- One half of a pool cleaner's head, which leads water from two parallel tubes into one central outlet.
- Datum: X up the tubes; the halves meet at Z = 0.
- Tube: PVC, 44 mm outside, 40 mm bore, axis at Z = 30.5, end at X = 659, permanent.
- Other half: ASA, with a seam tongue 1 mm wide and 1 mm high, and 3 mm pegs at X = 636 and 736.
- Tie band round both tube sockets, X = 635 to 641, bore 49.4 mm.
- Bearing cup: seats at X = 767.5, pilot 45.5 mm.
- Swivel collar: bore 55.4 mm at its skirt, X = 746.2, narrowing to 54.8. Its 27 mm wide lug, reaching in to 25.6 mm radius, pulls against a face at X = 763.5. A quarter turn must lock it.
- 0.3 bar suction; 60 N at the hose, any direction.
- Sun, chlorine; 20,000 a year.

The passage bends from the tube toward the middle and then to the outlet, and no core could leave it whole. Split at Z = 0, each half opens to its core. I mould it in ASA, which stands sun and can be cemented to its neighbours, with walls of 2.5 mm.

The socket is 33 mm deep, 44.2 mm wide at its floor and slightly wider at the mouth, with a lead-in for the tube. Beyond it a U-bend turns the water over toward the other tube. A passage on each side of its crest leads to the outlet, so either tube can feed it.

A groove along the seam takes the other half's tongue and the cement, and two blind holes take the pegs.

On the neck, a lug of 27.3 mm radius overlaps the collar's lug by 1.7 mm. It has a lead-in at one end, a stop at the other and a 0.4 mm detent, so the quarter turn ends firmly and stays put.

CAD program (CadQuery, mm):

```python
"""Upper head."""

from math import radians, tan
import cadquery as cq

WALL = 2.5
DRAFT, BORE_DRAFT = tan(radians(1)), tan(radians(0.6))
CEMENT = 0.1  # gap at the floor of a cemented socket; it takes tube that is 0.2 over its size
TUBE_R, TUBE_BORE_R, TUBE_W = 22, 20, 30.5
TUBE_U1 = 659
HEAD_U, STEP_U, BEND_U, HEAD_R, MOUTH_R = 626, 661, 682, 25, 24.6
LOOP_U, LOOP_Y, LOOP_R, LOOP_ROD, LOOP_BLEND, FLOOR_BLEND = 712, 14, 34, 20.5, 2.5, 2
DECK_U, DECK_T, DECK_R, BOSS_R = 743.5, 2.5, 32, 4.5
BAND_U = 635
BAND_H = 6
BRIDGE_Y = 6.5
CREST_U, CREST_Y = BAND_U + TUBE_W + HEAD_R - WALL / 2, 10
CREST_U += BEND_U - BAND_U
DOWELS, DOWEL_R, DOWEL_L = (HEAD_U + 10, CREST_U), 1.5, 3
SEAM_TONGUE_W, SEAM_TONGUE_H = 1, 1
FLOOR_U = STEP_U + WALL + 2 * TUBE_W * DRAFT  # the U-bend's floor is drafted on both faces, and keeps a full wall at the seam
HEAD_NECK_R = 25.4
BEARING_U = 767.5
PLAY = 0.2
LUG_R, LUG_U, LUG_L, LUG_Y, LUG_STOP_T, DETENT, DETENT_ANGLE, GUIDE_L = 27.3, 763.5, 4, 13.5, 3, 0.4, 35.5, 3.5  # bayonet


def outline(plane, points, origin=(0, 0, 0)):
    """A polygon on a plane."""
    return cq.Workplane(plane, origin=origin).polyline(points).close()


def oblong(width, height, radius):
    """A rectangle with rounded corners."""
    return cq.Sketch().rect(width, height).vertices().fillet(radius)


def mirrored(points):
    """A half outline and its mirror image about the second axis."""
    return [*points, *((-a, b) for a, b in reversed(points) if a)]


def head_shape(wall):
    """The U-bend and its two side passages, on the +Z side of the seam; with a wall, the water's room in them."""
    r, floor, slope = HEAD_R - wall, FLOOR_U if wall else STEP_U, DRAFT if wall else -DRAFT
    flank = r + TUBE_W * BORE_DRAFT
    section = (
        cq.Sketch()
        .segment((r, TUBE_W), (flank, 0))
        .segment((flank, 0), (-flank, 0))
        .segment((-flank, 0), (-r, TUBE_W))
        .arc((-r, TUBE_W), (0, TUBE_W + r), (r, TUBE_W))
        .assemble()
    )
    bend = cq.Workplane("YZ", origin=(BEND_U, 0, 0))
    below = outline("XZ", [(floor - 5, -1), (floor - slope * (TUBE_W + 1), -1), (floor + slope * (60 - TUBE_W), 60), (floor - 5, 60)])
    shape = bend.placeSketch(section).extrude(-(BEND_U - floor + 2)).cut(below.extrude(40, both=True))
    if wall:
        shape = shape.faces("<X").edges("not <Z").fillet(wall / 2)
    shape = shape.union(cq.Workplane("YZ", origin=(BEND_U, 0, 0)).placeSketch(section).revolve(90, (0, 0), (1, 0)))
    side = cq.Workplane("XY", origin=(floor + 3, -60, 0)).box(DECK_U + wall / 2 + 1.5 - floor - 3, 60, 30, centered=False)
    loop = cq.Workplane(obj=cq.Solid.makeTorus(LOOP_R, LOOP_ROD - wall, cq.Vector(LOOP_U, LOOP_Y, 0))).intersect(side)
    shape = shape.union(loop.union(loop.mirror("XZ")))
    if not wall:
        shape = shape.edges().filter(lambda e: e.geomType() == "BSPLINE" and e.Center().x < CREST_U).fillet(LOOP_BLEND)
    return shape


def head_room():
    """The water's way through one half of the head"""
    bore, deck = HEAD_NECK_R - WALL, DECK_U + DECK_T
    # The crest of the U-bend turns the water into the other tube, and leaves a side passage to each side of it
    crest = (
        cq.Workplane("XY", origin=(CREST_U, 0, -1))
        .placeSketch(
            oblong(WALL - 0.4, 2 * CREST_Y - 0.4, 1),
            oblong(WALL + 0.4, 2 * CREST_Y + 0.4, 1).moved(cq.Location(cq.Vector(0, 0, LOOP_ROD + 6))),
        )
        .loft()
    )
    post = (
        cq.Workplane("XY", origin=(CREST_U, 0, -1))
        .circle(DOWEL_R + 1.2)
        .workplane(offset=LOOP_ROD + 6)
        .circle(DOWEL_R + 1.6)
        .loft()
    )
    neck = outline("XY", [(deck - 1.2, 0), (deck, LUG_R - WALL), (deck + GUIDE_L - 1, LUG_R - WALL), (deck + GUIDE_L + 1, bore), (BEARING_U + 1, bore), (BEARING_U + 1, 0)])
    return head_shape(WALL).cut(crest).cut(post).union(neck.revolve(180, (0, 0), (1, 0)))


def socket_room():
    """The bore of a head socket about X, with its lead-in."""
    mouth, through = TUBE_R + CEMENT + (TUBE_U1 - HEAD_U) * BORE_DRAFT, FLOOR_U + 1
    return outline("XY", [(HEAD_U - 60, 0), (HEAD_U - 60, mouth + 0.5), (HEAD_U, mouth + 0.5), (HEAD_U + 0.6, mouth), (TUBE_U1, TUBE_R + CEMENT), (TUBE_U1, TUBE_BORE_R), (through, TUBE_BORE_R - 0.1), (through, 0)]).revolve(360, (0, 0), (1, 0))


def seam_tongue(play):
    """The tongue that runs along the seam of the lower half"""
    neck, flank, floor = HEAD_NECK_R - WALL / 2, HEAD_R + TUBE_W * BORE_DRAFT - WALL / 2, (STEP_U + FLOOR_U) / 2
    radius, deck, half = LOOP_R + LOOP_ROD - WALL / 2, DECK_U + DECK_T, (SEAM_TONGUE_W + play) / 2
    (u0, y0), (u1, y1) = ((LOOP_U + way * (radius**2 - (y + LOOP_Y) ** 2) ** 0.5, y) for way, y in ((-1, flank), (1, LUG_R - WALL / 2)))
    tip = BEARING_U - 1.5 + play
    path = (
        cq.Workplane("XY")
        .moveTo(tip, -neck)
        .lineTo(deck + GUIDE_L + 1.5, -neck)
        .lineTo(deck + GUIDE_L - 0.5, -y1)
        .lineTo(u1, -y1)
        .threePointArc((LOOP_U, LOOP_Y - radius), (u0, -y0))
        .lineTo(floor, -flank)
        .lineTo(floor, flank)
        .lineTo(u0, y0)
        .threePointArc((LOOP_U, radius - LOOP_Y), (u1, y1))
        .lineTo(deck + GUIDE_L - 0.5, y1)
        .lineTo(deck + GUIDE_L + 1.5, neck)
        .lineTo(tip, neck)
        .wire()
    )
    profile = mirrored([(half - 0.2, -SEAM_TONGUE_H - play), (half, 0), (half, 0.3)])
    return outline("YZ", profile, (tip, -neck, 0)).sweep(path, transition="right")


deck, shoulder, middle, hollow = DECK_U + DECK_T, BAND_U + BAND_H, (HEAD_U + STEP_U) / 2, TUBE_W - HEAD_R
guide, under = LUG_R + PLAY, LUG_U - LUG_L
half = head_shape(0)

# Socket, with a shoulder for the band, and the hollow bridge to the other socket
socket = outline("XZ", [(u, -r) for u, r in ((HEAD_U, 0), (HEAD_U, MOUTH_R - 1.8), (HEAD_U + 0.4, MOUTH_R), (shoulder, MOUTH_R), (shoulder, HEAD_R - 0.1), (STEP_U + 1, HEAD_R - 0.1), (STEP_U + 1, 0))], (0, 0, TUBE_W))
half = half.union(socket.revolve(360, (0, 0), (1, 0)))

# A fillet between the socket and the U-bend's floor, which runs out at the flanks
root = (
    cq.Workplane("XZ", origin=(0, 0, TUBE_W))
    .moveTo(middle, 1 - HEAD_R)
    .lineTo(middle, 0.1 - HEAD_R)
    .lineTo(STEP_U + 0.5 - FLOOR_BLEND, 0.1 - HEAD_R)
    .tangentArcPoint((FLOOR_BLEND, -FLOOR_BLEND))
    .lineTo(STEP_U + 0.5, -HEAD_R - WALL)
    .lineTo(STEP_U + 1, -HEAD_R - WALL)
    .lineTo(STEP_U + 1, 1 - HEAD_R)
    .close()
    .revolve(360, (0, 0), (1, 0))
)
flanks = outline("YZ", mirrored([(HEAD_R - 0.2, TUBE_W), (HEAD_R - 0.2 - TUBE_W * DRAFT, 0)]), (STEP_U, 0, 0)).extrude(WALL, both=True)
half = half.union(root.intersect(flanks))

bridge = (
    cq.Workplane("XY", origin=(middle + 1, 0, 0))
    .rect(STEP_U - HEAD_U - 0.4, 2 * BRIDGE_Y - 0.4)
    .workplane(offset=9)
    .rect(STEP_U - HEAD_U, 2 * BRIDGE_Y)
    .loft()
)
bridge_room = (
    cq.Workplane("XY", origin=(middle + 1.5, 0, 0))
    .placeSketch(oblong(STEP_U - HEAD_U - 3, 2 * (BRIDGE_Y - 2.2), 1))
    .extrude(hollow, taper=2)
)
half = half.union(bridge).cut(bridge_room)
half = half.union(cq.Workplane(obj=cq.Solid.makeCone(DOWEL_R + 1.2, DOWEL_R + 1.4, hollow + 0.5, cq.Vector(DOWELS[0], 0, 0))))

# Deck and neck for the collar, and a small hollow boss under the deck
collar = outline("XY", [(DECK_U - 1.5, 0), (DECK_U, DECK_R - 0.6), (DECK_U + 0.6, DECK_R), (deck - 0.25, DECK_R), (deck, guide), (deck + GUIDE_L, guide), (deck + GUIDE_L + 2, HEAD_NECK_R), (BEARING_U - 0.1, HEAD_NECK_R), (BEARING_U, HEAD_NECK_R - WALL - 0.1), (BEARING_U, 0)])
half = half.union(collar.revolve(180, (0, 0), (1, 0)))

# The bayonet's lug on the crown of the neck, with a lead-in at one end and a stop at the other, and its detent
stop, end = LUG_Y + 0.1, LUG_Y + LUG_STOP_T
lug = outline("XY", [(under, HEAD_NECK_R - 1), (under, LUG_R), (BEARING_U - 0.8, LUG_R), (BEARING_U - 0.2, LUG_R - 0.6), (BEARING_U - 0.15, HEAD_NECK_R - 1)]).revolve(180, (0, 0), (1, 0))
lug_plan = outline("XY", [(BEARING_U, -end), (LUG_U + 1, -end), (LUG_U + 0.05, -LUG_Y), (LUG_U + 0.05, stop), (under - 1, stop), (under - 1, end), (BEARING_U, end)], (0, 0, LUG_Y)).extrude(LUG_R)
half = half.union(lug.intersect(lug_plan))
detent = (
    cq.Workplane("YZ", origin=(under, 0, HEAD_NECK_R + PLAY + DETENT - WALL))
    .circle(WALL)
    .extrude(LUG_L - 1)
    .rotate((0, 0, 0), (1, 0, 0), DETENT_ANGLE)
)
half = half.union(detent)

boss_u = DECK_U - BOSS_R + 1.5
half = half.union(cq.Workplane(obj=cq.Solid.makeCone(BOSS_R + 0.3, BOSS_R, DECK_R - LOOP_ROD + 2, cq.Vector(boss_u, 0, LOOP_ROD - 3))))
half = half.cut(cq.Workplane(obj=cq.Solid.makeCone(BOSS_R - 2.2, BOSS_R - 2, DECK_R - LOOP_ROD - 1, cq.Vector(boss_u, 0, LOOP_ROD))))

half = half.cut(head_room())
half = half.cut(socket_room().translate((0, 0, TUBE_W)))

# A tongue and a groove take the cement, and two dowels locate the halves
half = half.cut(seam_tongue(CEMENT).mirror("XY"))
for u in DOWELS:
    half = half.cut(cq.Workplane(obj=cq.Solid.makeCone(DOWEL_R + 0.03, DOWEL_R - 0.3, DOWEL_L + 0.5, cq.Vector(u, 0, 0))))

result = half
```
